In a robot's wrist an air cylinder tips the tool through 90° and back in every 8 s cycle, and this link joins the piston rod to the crank. Two 6 mm steel pins, 46 mm apart, are pressed into the neighbours, and the link has to turn on both. At either end it sits in a slot 10.2 mm wide; at the rod's end the slot's roof is 7 mm from the pin's centre. The rod pushes with 483 N at most, while the link stands up to 24° off the rod's line. Dust gets in, and nobody will grease the joint. 300 links a year.

At 24° off line the rod's 483 N becomes 483 / cos 24° = 529 N along the link. The pins are steel and won't be greased. So the link, of phosphor bronze, turns on them in pressed-in plain bushes of dry-running plastic, 6 x 8 x 10 mm, and both its holes are 8 mm H7. With no separate bushes the link itself would be the bearing, and solid phosphor bronze wants oil or grease. Dry and dusty, it would wear itself and the crank's pin, on which it would rub some 10 mm in every cycle, over 4 m an hour.

It is 10 mm thick, which leaves 0.2 mm of play in the slots and gives each pin the longest bearing. The pressure is 529 / (6 x 10) = 8.8 MPa, modest for such bushes; bronze would bear it only with grease. The ends are round with a 6 mm radius, so they clear the slot's roof by 1 mm as the link swings. Beside each hole 2 mm of metal remains, and the stress there is 529 / (2 x 2 x 10) = 13 MPa, little for bronze.

The link is milled from bar, and both holes are reamed to 8 mm H7. The bushes are pressed in flush, so that they stay clear of the slots' sides.

The model, in build123d:

```python
"""Wrist link."""

from build123d import *

UP = (0, 0, 1)
DOWN = (0, 0, -1)
CUT = Mode.SUBTRACT
BUSH_D = 8  # H7, for pressed-in dry-running bushes 6 x 8 x 10
LINK_L = 46
LINK_W = 12
LINK_T = 10


def seat(origin, up=UP, along=None):
    return Location(Plane(origin, x_dir=along, z_dir=up))


def rods(points, d, length, way=UP, mode=Mode.ADD):
    with Locations(*[seat(p, way) for p in points]):
        Cylinder(d / 2, length, align=(Align.CENTER, Align.CENTER, Align.MIN), mode=mode)


def on(z, points):
    return [(x, y, z) for x, y in points]


def holes(points, d, depth, way=DOWN):
    rods(points, d, depth, way, CUT)


with BuildPart() as link:
    with BuildSketch():
        with Locations((LINK_L / 2, 0)):
            SlotCenterToCenter(LINK_L, LINK_W)
    extrude(amount=LINK_T / 2, both=True)
    holes(on(LINK_T / 2, [(0, 0), (LINK_L, 0)]), BUSH_D, LINK_T)

result = link.part
```
